The robot's front panel is 3 mm ABS sheet. Its top edge is screwed down, but its lower end needs two hidden holding points, and this part is one of them. Behind the panel stands a vertical steady tab of 1.5 mm aluminium, 30 mm wide, with a 3.4 mm hole.

Take the hole's centre on the tab's front face as datum. The panel's inner face is 10.4 mm in front of it and leans 4.4 degrees, so that the gap grows upwards. The tab ends 9 mm below the hole.

Nothing may show on the panel's outside. The panel must come off again from behind. Expect a hand's pull of 50 N, indoors. We need 60 a year.

The part fills a wedge-shaped gap and has to stay with the panel when the panel comes off. So it is glued to the panel and screwed to the tab.

ABS bonds well to an ABS panel, and 60 small wedges a year are easily printed. The block is 30 mm wide like the tab and 18 mm high, which ends it level with the tab's lower edge. It is 9.7 mm thick at the bottom and 11.1 mm at the top, so its front lies flat on the leaning panel. The bond of about 540 mm2 sees 50 / 540 = 0.09 MPa.

A blind hole of 2.3 mm, 9 mm deep, takes a 2.9 x 9.5 tapping screw, which enters 8 mm past the tab. About 1.4 mm of plastic stays in front of the hole, so the screw can't reach the panel.

CAD program (CadQuery, mm):

```python
"""Panel cleat. Bonded inside the front panel. The hole's centre on the tab's front face lies at (0, -29.52, 25); y points to the back, z up."""

import math
import cadquery as cq

HIP_Z = 850
PELVIS_TOP = 75
SKIN = 3
FLOOR_Z = HIP_Z + PELVIS_TOP
TOP_Z = 1403
SEAM_Y = 30
FRONT_LINE = ((-41, FLOOR_Z, 0), (-62, 1200, 1100), (-42, TOP_Z, 55), (SEAM_Y, TOP_Z, 0))  # outside of the front panel: y, z, radius
SHEET, BEND = 1.52, 2  # the tab's thickness and its inside bend radius
BOX_Y = (-26, 72)
CLEAT = (30, 18)
CLEAT_Z = 950


def front_at(z, depth=0):
    """y of the front panel's straight stretches at that height, so far under its outside."""
    (y0, z0, _), (y1, z1, _) = FRONT_LINE[:2] if z < FRONT_LINE[1][1] else FRONT_LINE[1:3]
    slope = (y1 - y0) / (z1 - z0)
    return y0 + slope * (z - z0) + depth * math.hypot(1, slope)


face, (low, high) = BOX_Y[0] - BEND - SHEET, (CLEAT_Z - CLEAT[1] / 2, CLEAT_Z + CLEAT[1] / 2)

hole = cq.Workplane("XZ", origin=(0, face, CLEAT_Z - FLOOR_Z)).circle(2.3 / 2).extrude(9)

cleat = (
    cq.Workplane("YZ", origin=(0, 0, -FLOOR_Z))
    .polyline([(front_at(low, SKIN), low), (face, low), (face, high), (front_at(high, SKIN), high)])
    .close()
    .extrude(CLEAT[0] / 2, both=True)
    .cut(hole)
)

result = cleat
```
